The nose of a small camera drone ends in an open mouth that needs a front piece, which also holds two forward-facing 3 mm lamps; 200,000 are needed a year. Measured from the centre line and the floor of the mouth, the opening is 47 mm wide at the floor, 11.4 mm high in the middle and 13.5 mm near the sides. The nose surface is a cylinder of 42 mm radius whose top leans 11° forward, the lamps sit 18.8 mm to each side and 9.2 mm up, and two slots of 4.3 x 1.9 mm pierce the 1.2 mm floor at 13 mm to each side, 5.3 mm behind the foremost point of the floor. The upper shell closes down over the piece, which sees only light knocks and the pull of the lamp leads, and should look like a ribbed vent while keeping grass out.

A vent that must keep grass out can be closed behind its ribs. I make a 1 mm web that follows the nose 2 mm below its surface, with ribs standing 1.6 mm proud of it. A rim about 1 mm thick stiffens the edge and fills the mouth.

The piece is moulded in ABS and drawn straight forward. Ribs, rim and lamp sockets all point that way, so the mould needs no slides despite the curved face. The ribs and the ring are 1.6 to 1.9 mm deep along the draw and would drag in the mould with parallel flanks, so they have 0.8° of draft. From foot to crest it takes less than 0.03 mm off each flank. As the face is curved, the ribs also differ along it, from 1.1 mm wide at the sides to 0.9 mm in the middle.

Each lamp slides from behind into a 3.15 mm bore in a short sleeve, and its flange stops against the sleeve's end. The bore does not grip it, so a drop of glue holds it against the pull of its leads. Two tabs, 4 x 1.6 mm, drop into the floor's slots with 0.15 mm to spare on each side. They fix the piece sideways and fore and aft, and the shell above keeps them in, so it needs no screws. A 6 mm ring in the middle is decoration.

CAD program (CadQuery, mm):

```python
"""Grille. The nose points to -y and x = 0 is the centre line; the floor of the mouth lies at z = 40.5, its foremost point at y = -63.9."""

import math
import cadquery as cq

THIN = 1.0  # web and ribs
RIB_DRAFT = 0.8
SLIP = 0.15  # play of a glued or located part, on its width
LEDGE_Z = 40.5  # top of the ledge, which is the floor of the mouth
NOSE_Y, NOSE_Z, NOSE_R, NOSE_LEAN = -65.4, 52.5, 42, 11  # the nose is cut off on a leaning cylinder
GRILLE_DEEP = 2
GRILLE_EDGE = [(0, 40.55), (23.2, 40.55, 1.4), (22.5, 49.6, 9), (21.4, 53.7, 2.6), (17.8, 53.8, 6), (10.6, 51.2, 9), (0, 51.7)]
LAMP_TEETH = [(11.5, 49.2), (13.5, 49.8), (15.5, 50.4), (17.5, 51.4)]
LAMP_FRAME = [(9.6, 45.2, 0.8), (22, 45.2, 2.6), (21.6, 53, 2), (17, 53, 2), (9.6, 50.8, 0.6)]
LAMP_X, LAMP_Z, LAMP_Y, LAMP_D = 18.8, 49.7, -55, 3  # a T-1 light-emitting diode
RING_Z, RING_D = 49.4, 6
GRILLE_TAB_X, GRILLE_TAB_W = 13, 4
BOTH = (1, -1)
FORWARD = "XZ"  # x and z as its axes, looking toward the nose


def outline(corners, z):
    """A closed wire through corners (x, y) or (x, y, radius), z forward of the origin."""
    points = [cq.Vector(*c[:2]) for c in corners]
    wire = cq.Workplane(FORWARD, origin=(0, -z, 0))
    for i, p in enumerate(points):
        radius = corners[i][2] if len(corners[i]) > 2 else 0
        a, b = (points[i - 1] - p).normalized(), (points[(i + 1) % len(points)] - p).normalized()
        half = math.acos(max(-1, min(1, a.dot(b)))) / 2
        start = p + a * (radius / math.tan(half))
        wire = wire.lineTo(start.x, start.y) if i else wire.moveTo(start.x, start.y)
        if radius:
            middle = p + (a + b).normalized() * (radius / math.sin(half) - radius)
            end = p + b * (radius / math.tan(half))
            wire = wire.threePointArc((middle.x, middle.y), (end.x, end.y))
    return wire.close()


def rect(x0, x1, y0, y1, radius=0):
    return [(x0, y0, radius), (x1, y0, radius), (x1, y1, radius), (x0, y1, radius)]


def flipped(corners, side):
    return [(side * c[0], *c[1:]) for c in corners]


def whole(half):
    """An outline from its right half, which starts and ends on the centre line."""
    return list(half) + flipped(half[-2:0:-1], -1)


def inset(corners, by):
    """The same outline, moved inward."""
    points = [cq.Vector(*c[:2]) for c in corners]
    way = math.copysign(1, sum(a.cross(b).z for a, b in zip(points, points[1:] + points[:1])))
    out = []
    for i, p in enumerate(points):
        a, b = (p - points[i - 1]).normalized(), (points[(i + 1) % len(points)] - p).normalized()
        normal = cq.Vector(-a.y - b.y, a.x + b.x) * (way / (1 + a.dot(b)))
        moved = p + normal * by
        radius = corners[i][2] if len(corners[i]) > 2 else 0
        out.append((moved.x, moved.y, radius and max(radius - by * math.copysign(1, way * a.cross(b).z), 0.3)))
    return out


def block(corners, z0, z1, draft=RIB_DRAFT):
    """A prism that has the outline at z0 and narrows toward z1."""
    if not draft:
        return outline(corners, z0).extrude(z1 - z0)
    end = inset(corners, (z1 - z0) * math.tan(math.radians(draft)))
    return cq.Workplane(obj=cq.Solid.makeLoft([outline(corners, z0).val(), outline(end, z1).val()], True))


def pin(at, d, z0, z1, draft=RIB_DRAFT):
    """A round boss or core pin of diameter d at z0 that narrows toward z1."""
    end = d / 2 - (z1 - z0) * math.tan(math.radians(draft))
    return cq.Workplane(obj=cq.Solid.makeCone(d / 2, end, z1 - z0, cq.Vector(at[0], -z0, at[1]), cq.Vector(0, -1, 0)))


def nose_drum(deep):
    """The cylinder on which the nose ends, or one that lies deep behind it."""
    lean = math.radians(NOSE_LEAN)
    axis = cq.Plane((0, NOSE_Y + NOSE_R, NOSE_Z), xDir=(0, math.cos(lean), math.sin(lean)), normal=(0, -math.sin(lean), math.cos(lean)))
    return cq.Workplane(axis).workplane(offset=-55).circle(NOSE_R - deep).extrude(80)


def nose_y(x, z, deep=0):
    lean = math.radians(NOSE_LEAN)
    return NOSE_Y + NOSE_R - math.sqrt((NOSE_R - deep) ** 2 - x * x) / math.cos(lean) + (NOSE_Z - z) * math.tan(lean)


def grille_edge(by):
    """The mouth of the nose, seen from the front and moved inward."""
    return inset(whole(GRILLE_EDGE), by)


def grille_rib(corners, draft=RIB_DRAFT):
    """A rib that narrows toward the nose or, with a negative draft, an opening that widens; it has its true size at y = -60."""
    return block(inset(corners, -10 * math.tan(math.radians(draft))), 50, 70, draft)


def grille_ribs():
    """Lamp surrounds, decorative ring and bars, all with draft; they still run past the mouth and the nose."""
    left, low = LAMP_FRAME[0][:2]
    ribs = grille_rib(whole([(0, low), *LAMP_FRAME[1:], (left, low + THIN), (0, low + THIN)]))  # both surrounds and the bar between them
    for side in BOTH:
        ribs = ribs.cut(grille_rib(flipped(inset(LAMP_FRAME, THIN), side), -RIB_DRAFT))
    ring = pin((0, RING_Z), RING_D, 62, 70).cut(pin((0, RING_Z), RING_D - 2.2, 62, 70, -RIB_DRAFT))
    ribs = ribs.union(ring)
    bars = [
        [(4.5, low + 0.5), (8.6, low - 2.2), (25, low - 2.2), (25, low - 1.2), (8.9, low - 1.2), (6.3, low + 0.5)],
        rect(LAMP_FRAME[1][0] - 0.7, 25, LAMP_Z - 0.5, LAMP_Z + 0.5),
    ]
    for side in BOTH:
        for bar in bars:
            ribs = ribs.union(grille_rib(flipped(bar, side)))
    return ribs


def deep(corners, behind, draft=0):
    return block(corners, 50, 70, draft).intersect(nose_drum(behind))


grille = (
    grille_ribs()
    .intersect(deep(grille_edge(0.5), 0.4))
    .union(deep(grille_edge(-0.05), 0.1, RIB_DRAFT).cut(block(grille_edge(THIN + 0.35), 50, 70, -RIB_DRAFT)))
    .union(deep(grille_edge(0.5), GRILLE_DEEP))
)
for side in BOTH:
    for x, z in LAMP_TEETH:
        grille = grille.union(grille_rib(flipped(rect(x, x + THIN, z, z + 2), side)).intersect(nose_drum(1.1)))
grille = grille.cut(nose_drum(GRILLE_DEEP + THIN))

# lamp sockets and the tabs that stand in the ledge
for side in BOTH:
    socket = pin((side * LAMP_X, LAMP_Z), LAMP_D + 2.1, -LAMP_Y + 1, 62, -RIB_DRAFT)
    bore = cq.Workplane(FORWARD, origin=(side * LAMP_X, -50, LAMP_Z)).circle((LAMP_D + SLIP) / 2).extrude(20)
    grille = grille.union(socket.intersect(nose_drum(GRILLE_DEEP + 0.3))).cut(bore)

tab_y = nose_y(GRILLE_TAB_X, LEDGE_Z, GRILLE_DEEP + THIN / 2)
tabs = (
    cq.Workplane("XY", origin=(0, tab_y + 0.5, LEDGE_Z - THIN))
    .pushPoints([(side * GRILLE_TAB_X, 0) for side in BOTH])
    .rect(GRILLE_TAB_W, 1.6)
    .extrude(1.8)
)

result = grille.union(tabs)
```
